Job: hold a rolling steel ball under the deck of a desktop robot car. The load is 1.3 N, on dry indoor desks, and we need 20,000 a year.

Take the foot of the loaded ball as zero height. The ball is 11 mm in diameter. The deck's underside is at 14.5 mm. Two 2 mm tapping screws come down through the deck, 15 mm apart about the ball's axis, and reach 6.4 mm below it.

Above the ball sits a separate round seat with four small bearing balls. It is 11.69 mm in diameter over its top 2.4 mm, 3.7 mm high in all, and lies against the deck. It has to stay in the housing while the caster is handled upside down.

When the car is lifted, the ball may drop by no more than about 0.5 mm. At right angles to the line of screws, a circuit board begins 9 mm from the axis.

Under load the ball runs on the four small balls, clear of this part. It rubs here only when it hangs on the lip or is knocked aside. For that, and for the press fit and the tapping screws, I choose acetal, which slides well on steel and is tough and springy, and mould it.

The bore is 11.6 mm at the top. The seat is 0.09 mm larger and presses in; the deck then shuts it in for good. Beside the ball the bore leaves nearly 0.2 mm all round. Below, it closes to a 9.8 mm mouth. The unloaded ball comes to rest on that lip 0.5 mm lower, and the lip itself stays 2.2 mm off the floor.

The body is 16 mm across, which keeps 1 mm from the circuit board. Two ears bring the length along the screws to 22 mm. Their pilot holes are 1.6 mm and 7.2 mm deep, so the screws do not bottom. The ears stop 6.2 mm above the floor.

Four windows, 2.5 x 3.6 mm, pierce the wall between the ears' directions, and each needs a slide in the mould.

The part in build123d (millimetres):

```python
"""Caster housing. z = 0 is the foot of the ball; the ears lie on the diagonal, the windows on the axes."""

from math import radians, tan
from build123d import *

DOWN = (Align.CENTER, Align.CENTER, Align.MAX)
CUT = Mode.SUBTRACT
DRAFT = 1
PILOT = 1.6
CASTER_HEIGHT = 14.5  # under load; the free ball hangs 0.5 lower in its lip
CASTER_D = 16
CASTER_W = 22
CASTER_HOLES = 15
CASTER_EAR_W, CASTER_EAR_Z, CASTER_LIP_Z, CASTER_WINDOW, CASTER_WINDOW_Z = 6.5, 6.2, 2.2, (2.5, 3.6), 10.9
CASTER_BORE = 11.6
CASTER_MOUTH = 9.8
CASTER_PILOT = 7.2
SEAT_BAND = 2.4


def caster_bore():
    """The ball's room: a lip below, and a seat without draft at the top"""
    seat, lip = CASTER_HEIGHT - SEAT_BAND, CASTER_LIP_Z + 1.6
    with BuildPart() as bore:
        with BuildSketch(Plane.XZ):
            Polygon((0, CASTER_LIP_Z), (CASTER_MOUTH / 2, CASTER_LIP_Z), (CASTER_MOUTH / 2, CASTER_LIP_Z + 0.3), (CASTER_BORE / 2 - (seat - lip) * tan(radians(DRAFT)), lip),
                    (CASTER_BORE / 2, seat), (CASTER_BORE / 2, CASTER_HEIGHT), (0, CASTER_HEIGHT), align=None)
        revolve(axis=Axis.Z)
    return bore.part


bore = caster_bore()
with BuildPart() as housing:
    with BuildSketch(Plane.XY.offset(CASTER_HEIGHT)):
        Circle(CASTER_D / 2)
    extrude(amount=CASTER_LIP_Z - CASTER_HEIGHT, taper=DRAFT)
    chamfer(housing.edges().sort_by(Axis.Z)[0], 1.4)
    with BuildSketch(Plane.XY.offset(CASTER_HEIGHT)):
        SlotOverall(CASTER_W, CASTER_EAR_W, rotation=45)
    extrude(amount=CASTER_EAR_Z - CASTER_HEIGHT, taper=DRAFT)
    add(bore, mode=CUT)
    with Locations((0, 0, CASTER_HEIGHT)):
        with PolarLocations(CASTER_HOLES / 2, 2, start_angle=45):
            Cone(PILOT / 2 - 0.06, PILOT / 2 + 0.06, CASTER_PILOT, align=DOWN, mode=CUT)
    with Locations((0, 0, CASTER_WINDOW_Z)):
        with PolarLocations(CASTER_D / 2, 4):
            Box(6, *CASTER_WINDOW, mode=CUT)

result = housing.part
```
